This link turns a robot arm through a right angle, from the elbow joint into the forearm. Datum: the point where both axes meet; the elbow lies along z, the forearm along x; mm.

- Elbow side: a Ø73.97 spigot, 8 long, centred at z 59, with eight radial M3 threads and a 3 mm dowel on the −x side. The neighbour is Ø84 outside.
- Forearm side: a Ø63.97 spigot, 8 long, centred at x 58, with the same screws and a dowel on the +z side. The neighbour is Ø74 outside.
- Both dowels stand 2.5 proud. A rubber band 1 thick covers each screw ring flush.
- Ten wires pass through and must not chafe.
- Load: 54 N·m peak, in bending or twist.
- Splashes; 400 a year.

The inside is a curved way with a straight leg at each end. No drill makes it, and no solid core can be drawn round it, so the bend is sand cast in A356 round a sand core. Only the two ports are then machined.

The body follows a 50 mm radius and narrows from Ø84 to Ø74, so it meets both neighbours without a step. The way narrows with it, from Ø71 to Ø61, leaving a 6.5 mm wall and a smooth curve for the wires.

At each end a lip, Ø82 and Ø72, takes the spigot in a bored seat. It has eight countersunk M3 holes and a slot for the dowel, so the forearm fits at one angle only.

The smaller lip is the weakest section. With a fifth taken off for its holes it has about 11,000 mm³, and 54 N·m makes 5 MPa. The shape is set by casting and screws, not by strength.

The part in CadQuery (millimetres):

```python
"""Elbow bend."""

import math
import cadquery as cq

LEAD = 0.5  # lead-in chamfer of spigots and seats
SLIP = 0.04
CLEAR = {3: 3.4}
SINK = {3: 6.72}  # heads of ISO 10642
SUNK = 0.15  # a countersunk head lies so far under a round face
KEY = 3
KEY_WAY = 2
KEY_ANGLE = 180
BAND_WALL = 1


class Size:
    """One size of joint. Its axis is z, toward the cap; the side port's axis is x."""

    def __init__(self, neck, band, spigot, ring_screw, ring_count):
        self.neck = neck
        self.band = band
        self.spigot = spigot
        self.ring_screw = ring_screw
        self.ring_count = ring_count
        self.lip = self.neck - 2 * BAND_WALL  # the band's seat, and the screw ring under it


ELBOW = Size(neck=84, band=8, spigot=74, ring_screw=3, ring_count=8)
WRIST = Size(neck=74, band=8, spigot=64, ring_screw=3, ring_count=8)
BEND_IN, BEND_OUT, BEND_RADIUS = 59, 58, 50  # the elbow bend's two legs, to their bands
BEND_STEP = 3  # its cored way is so much narrower than its seats


def turn(angle):
    return cq.Location((0, 0, 0), (0, 0, 1), angle)


def evenly(count):
    return [(k + 0.5) * 360 / count for k in range(count)]


def half_section(*points):
    """A solid revolved about z, from (radius, z) corners."""
    return cq.Workplane("XZ").polyline(points).close().revolve(360, (0, 0, 0), (0, 1, 0)).val()


def lip_screw(j):
    """The countersunk hole of a lip's screw; its z points out of the work."""
    r, sink, over = CLEAR[j.ring_screw] / 2, SINK[j.ring_screw] / 2 + SUNK, 0.1
    depth = (j.lip - j.spigot) / 2 + 1
    return half_section((0, over), (sink + over, over), (r, r - sink), (r, -depth), (0, -depth))


def key_way(j):
    """The slot in a lip that takes the spigot's dowel: a link fits at one angle only."""
    inner = j.spigot / 2 - 1
    return (
        cq.Workplane("XY")
        .box(j.neck / 2 - inner, KEY + SLIP, KEY_WAY + j.band / 2, centered=(False, True, False))
        .translate((inner, 0, -KEY_WAY))
        .val()
        .moved(turn(KEY_ANGLE))
    )


BEND_SEAMS = (
    (ELBOW, cq.Location((0, 0, BEND_IN))),
    (WRIST, cq.Location((BEND_OUT, 0, 0), (0, 1, 0), 90)),
)


def bend_body(d_in, d_out, past):
    """A quarter turn from the elbow's axis (z) to the forearm's (x) that narrows as it goes; it ends so far past each seam."""
    sections = []
    for k in range(9):
        share = (1 - math.cos(math.pi * k / 8)) / 2
        place = (
            cq.Location((BEND_RADIUS, 0, BEND_RADIUS))
            * cq.Location((0, 0, 0), (0, 1, 0), -90 * k / 8)
            * cq.Location((-BEND_RADIUS, 0, 0))
        )
        circle = cq.Wire.makeCircle(
            (d_in + (d_out - d_in) * share) / 2, cq.Vector(0, 0, 0), cq.Vector(0, 0, 1)
        )
        sections.append(circle.moved(place))
    leg_in = (
        cq.Workplane("XY", origin=(0, 0, BEND_RADIUS))
        .circle(d_in / 2)
        .extrude(BEND_IN + past - BEND_RADIUS)
    )
    leg_out = (
        cq.Workplane(cq.Plane(origin=(BEND_RADIUS, 0, 0), xDir=(0, 0, 1), normal=(1, 0, 0)))
        .circle(d_out / 2)
        .extrude(BEND_OUT + past - BEND_RADIUS)
    )
    return cq.Workplane(obj=cq.Solid.makeLoft(sections)).union(leg_in).union(leg_out)


def bend_room(past):
    return bend_body(ELBOW.spigot - BEND_STEP, WRIST.spigot - BEND_STEP, past)


bend = bend_body(ELBOW.neck, WRIST.neck, -ELBOW.band / 2)
for j, seam in BEND_SEAMS:
    r, end = j.spigot / 2, j.band / 2
    lip = cq.Workplane("XY", origin=(0, 0, -end)).circle(j.lip / 2).extrude(j.band).val()
    seat = half_section((0, -end - LEAD), (r, -end - LEAD), (r, end - LEAD), (r + LEAD, end), (0, end))
    bend = (
        bend.union(cq.Workplane(obj=lip.moved(seam)))
        .cut(cq.Workplane(obj=seat.moved(seam)))
        .cut(cq.Workplane(obj=key_way(j).moved(seam)))
    )

bend = bend.cut(bend_room(0))

for j, seam in BEND_SEAMS:
    screw = lip_screw(j)
    for angle in evenly(j.ring_count):
        place = seam * turn(angle) * cq.Location((j.lip / 2, 0, 0), (0, 1, 0), 90)
        bend = bend.cut(cq.Workplane(obj=screw.moved(place)))

result = bend
```
